- Work surface of a laser welding cart; clamps, workpieces and a robot arm stand on it. 200 a year.
- Datum: centre of the surface, x lengthwise.
- It lies between four corner posts whose inner faces are 1,090 × 790 mm apart, with a 7 mm root radius in each corner.
- Ledges 40 mm wide support its edges; ribs cross beneath at x = −100 and 330.
- M8 screws from above, heads flush: to the ledges at x = ±160 and ±480, y = ±373, and at x = ±523, y = ±150; to a bracket at x = 122 and 262, y = −215.
- Clamps need 16 H7 holes at 100 mm pitch over x = −450 to −50, y = −300 to 300.
- The arm is held by three 3,000 N magnets and two 16 mm pins at x = 427, y = 45 and −125, each taking 1.7 kN sideways about 47 mm above the surface. Each pin has a 30 mm shoulder, which an M8 screw with a washer draws onto the surface from below.
- M5 earth screw from below at x = 460, y = 300.
- Work weighs up to 1,500 N. The laser source's work clip sits on the surface; it carries no welding current.

Magnets and a work clip both need bare steel, so the top is one oiled plate without paint. I use S355, which dents less under clamps than mild steel.

At 10 mm thick, the largest bay, about 445 × 780 mm, sags roughly 0.3 mm under 1,500 N at its middle. A pin's 1.7 kN presses on its hole with only 1,700 / (16 × 9) = 12 MPa. It acts 47 mm up, though, and so tilts the pin with 1,700 × 47 = 80,000 N mm. The 9 mm in the hole can't hold that; the pin's 30 mm shoulder does, if its screw pulls with at least 80,000 / 15 = 5.3 kN, which is well within an M8 screw's strength.

The plate is laser cut to 1,089 × 789 mm, which leaves 0.5 mm a side between the posts. Its corners have an 8 mm radius to clear the posts' 7 mm roots. Laser-cut holes aren't accurate enough for clamps or pins, so the 35 grid holes and the two pin holes are reamed. The fourteen M8 holes are countersunk to keep the surface clear. A 0.5 mm chamfer round the top and at the 16 mm holes removes sharp edges and helps clamps enter. The earth thread is blind, so spatter can't fill it from above.

The model, in build123d:

```python
"""Table top. Bare and oiled, so that the magnets and the work clip sit on steel.

The origin is at the middle of the underside, so the surface is at z = 10.
"""

from math import radians, tan
from build123d import *

CART_L, CART_W, TABLE_Z, TABLE_T, TABLE_PLAY = 1100, 800, 1000, 10, 1
TABLE_CHAMFER = 0.5  # round the top and at the mouths of its holes
EDGE_BREAK = 0.3  # on the underside's edges, brushed because the plate is too long for a tumbler
GRID, GRID_HOLE, GRID_X0, GRID_COLUMNS, GRID_ROWS = 100, 16, -450, 5, 7  # holes 16 H7, for welding clamps
POST_T = 5
INNER_L, INNER_W = CART_L - 2 * POST_T, CART_W - 2 * POST_T
RAIL_Z = TABLE_Z - TABLE_T
POST_ROOT = 7
TABLE_SCREW_IN, TABLE_SCREW_X, TABLE_SCREW_Y = 22, (-480, -160, 160, 480), (-150, 150)
TABLE_EARTH = (460, 300)
PENDANT_AT = (60, -405, 669)
PENDANT_TILT = 26
CRADLE_X = 192
CRADLE_T = 3
CRADLE_FLANGE = 55
CRADLE_SCREW_PITCH = 140
BASE_AT = (377, -40)
BASE_PIN_AT = (50, 85)
PITCH = {2: 0.4, 2.5: 0.45, 3: 0.5, 4: 0.7, 5: 0.8, 6: 1, 8: 1.25, 12: 1.75, 20: 1.5}
CLEARANCE = {2.5: 2.9, 3: 3.4, 4: 4.5, 5: 5.5, 6: 6.6, 8: 9, 12: 13}
COUNTERSINK = 2.24
DOWN = (Align.CENTER, Align.CENTER, Align.MAX)
CUT = Mode.SUBTRACT


def facing(origin, normal):
    return Plane(origin=origin, z_dir=normal).location


def drilled(d, depth):
    Cylinder(d / 2, depth, align=DOWN, mode=CUT)


def core_depth(d, depth):
    return depth + 1.5 * PITCH[d] + 0.2


def tapped(d, depth):
    """A blind tapped hole, with the drilled room for the tap's lead."""
    drilled(d, depth)
    drilled(d - PITCH[d], core_depth(d, depth))


TABLE_HOLES = [(GRID_X0 + i * GRID, (k - (GRID_ROWS - 1) / 2) * GRID) for i in range(GRID_COLUMNS) for k in range(GRID_ROWS)]
BASE_PINS = [(BASE_PIN_AT[0], s * BASE_PIN_AT[1]) for s in (-1, 1)]
TABLE_PINS = [(BASE_AT[0] + x, BASE_AT[1] + y) for x, y in BASE_PINS]
TABLE_SCREWS = [(x, s * (INNER_W / 2 - TABLE_SCREW_IN)) for s in (-1, 1) for x in TABLE_SCREW_X] + [(s * (INNER_L / 2 - TABLE_SCREW_IN), y) for s in (-1, 1) for y in TABLE_SCREW_Y]
PENDANT = Pos(PENDANT_AT) * Rot(90 - PENDANT_TILT, 0, 0)  # the arm's teach pendant, which hangs in the bracket: x along its lower edge, y up its back, z out of its screen
CRADLE_TOP = (PENDANT * Pos(0, 0, -CRADLE_T / 2)).position
CRADLE_KNEE_Y = CRADLE_TOP.Y + (RAIL_Z - CRADLE_T / 2 - CRADLE_TOP.Z) * tan(radians(PENDANT_TILT))
CRADLE_SCREWS = [(CRADLE_X + s * CRADLE_SCREW_PITCH / 2, round(CRADLE_KNEE_Y + 0.6 * CRADLE_FLANGE)) for s in (-1, 1)]
TABLE_EARTH_HOLE = facing(TABLE_EARTH, (0, 0, -1))


def table_outline():
    with BuildSketch() as sketch:
        RectangleRounded(INNER_L - TABLE_PLAY, INNER_W - TABLE_PLAY, POST_ROOT + 1)
    return sketch.sketch


with BuildPart() as part:
    extrude(table_outline(), TABLE_T)
    with Locations([(x, y, TABLE_T) for x, y in TABLE_HOLES + TABLE_PINS]):
        drilled(GRID_HOLE, TABLE_T)
    chamfer(part.faces().sort_by(Axis.Z)[-1].edges(), TABLE_CHAMFER)
    chamfer(part.faces().sort_by(Axis.Z)[0].edges(), EDGE_BREAK)
    with Locations([(x, y, TABLE_T) for x, y in TABLE_SCREWS + CRADLE_SCREWS]):
        CounterSinkHole(CLEARANCE[8] / 2, COUNTERSINK * 4, TABLE_T, 90)
    with Locations(TABLE_EARTH_HOLE):
        tapped(5, 6)

result = part.part
```
